Two coil sides lie one above the other in each slot of a motor's stator, and they may belong to different phases on a 600 V link. This piece keeps them apart.

- Radii from the motor's axis: the inner coil side ends at 73.2 mm, the outer one begins at 73.9 mm.
- The lined slot is 6.5 mm wide there and widens outward.
- The slot is 160 mm long. A band of glass cloth takes over 3 mm beyond each end.
- It is laid in during winding, then soaked in resin.
- The winding may reach 155 °C.
- 36 slots a motor, 216,000 pieces a year.

The gap between the coil sides is 0.7 mm, so a 0.5 mm film fits with 0.2 mm left for the resin. PPSU keeps its stiffness at 155 °C and insulates well at this thickness.

A width of 6.4 mm leaves about 0.05 mm on each side, too little for a wire to slip past. The length of 166 mm carries the film 3 mm out of the slot at both ends, up to the glass cloth. It is a flat strip with 1 mm corner radii, cut from film with a steel-rule die.

The part in CadQuery (millimetres):

```python
"""Layer separator. It parts the two coil sides in a slot, which may be of different phases.

It is drawn flat, with X along the slot. Its inner face, at z = 0, lies SEPARATOR_R from the motor's axis, and Z points outward.
"""

import math
import cadquery as cq

STACK_LEN = 160
SLOTS = 36
TOOTH = 5.2
SLOT_PITCH = 360 / SLOTS
LINER_T = 0.5
LINER_PLAY, CUFF = 0.05, 3
LAYERS = ((63.3, 73.2), (73.9, 82.1))  # radii of the two coil sides in a slot
SEPARATOR_R = (LAYERS[0][1] + LAYERS[1][0] - LINER_T) / 2


def slot_half(radius):
    """Half the width of a slot between parallel teeth."""
    angle = math.radians(SLOT_PITCH / 2)
    return radius * math.tan(angle) - TOOTH / 2 / math.cos(angle)


def separator_size():
    return (STACK_LEN + 2 * CUFF, round(2 * (slot_half(SEPARATOR_R) - LINER_T - 2 * LINER_PLAY), 1))


result = (
    cq.Workplane("XY")
    .rect(*separator_size())
    .extrude(LINER_T)
    .edges("|Z")
    .fillet(1)
)
```
